Behind each rear wheel of a 574 kg tractor, an arm holds a small roller that stops it from tipping back. The flange ties this arm to the chassis' flat rear plate. Heights are from the floor, widths from the centre line. The rear plate has an M8 thread at 120 mm out, 148 mm up. The arm is a 6 mm upright plate with its inner face at 210 mm, and passes below 117.5 mm. It is also screwed to the chassis 40 mm ahead of the tractor's rear face and bears upward on the rear plate's edge, so the flange sees only side load: 600 N at the roller's underside, 19 mm behind the rear face and 31 mm up. The hitch leaves room from 80 mm outward, the side cover up to 221 mm. Make 120 a year, half for each side.

Only side load counts. About the arm's front screw, 600 N at 59 mm becomes 600 × 59 / 38.5 = 920 N at the flange, in the plane of its sheet. The arm meets it along a 30 mm edge, so 3 mm of S235 sees 920 / 90 = 10 MPa of pull. The load also acts 72 mm below the middle of that edge and bends it in the plane of the sheet: 600 × 72 / (3 × 30² / 6) = 96 MPa, even if the front screw takes none of it. Together that is 106 MPa, under half of the steel's yield of 235 MPa.

The piece is a flat laser-cut blank, 84 to 219 mm from the centre line. Its lower outer corner is notched at 210 mm out and 118 mm up. The arm passes through the notch and is welded to its upright edge, which also sets the arm's place sideways.

One 9 mm hole takes the M8 screw. A second screw isn't needed, because the arm has its own at the front. With no bend and a plain through hole, the same blank turned round fits the other side. It is powder coated after welding to the arm.

The part in CadQuery (millimetres):

```python
"""Roller flange."""

import cadquery as cq

CLEAR = {3: 3.4, 4: 4.5, 5: 5.5, 6: 6.6, 8: 9, 10: 11, 12: 13.5}  # ISO 273 medium
SKIN = 3
REAR_BOTTOM = 88
SILL_Z = 118
WELL_T = 5
WELL_Y = 205
SKIRT_IN = 221
HITCH_HALF = 85
CHEEK_T = 4
HITCH_IN = HITCH_HALF - CHEEK_T
TAIL_SCREW = (120, 148)

part = (
    cq.Workplane("YZ")
    .polyline([
        (HITCH_IN + 3, REAR_BOTTOM),
        (WELL_Y + WELL_T, REAR_BOTTOM),
        (WELL_Y + WELL_T, SILL_Z),
        (SKIRT_IN - 2, SILL_Z),
        (SKIRT_IN - 2, 160),
        (HITCH_IN + 3, 168),
    ])
    .close()
    .moveTo(*TAIL_SCREW)
    .circle(CLEAR[8] / 2)
    .extrude(SKIN / 2, both=True)
)

result = part
```
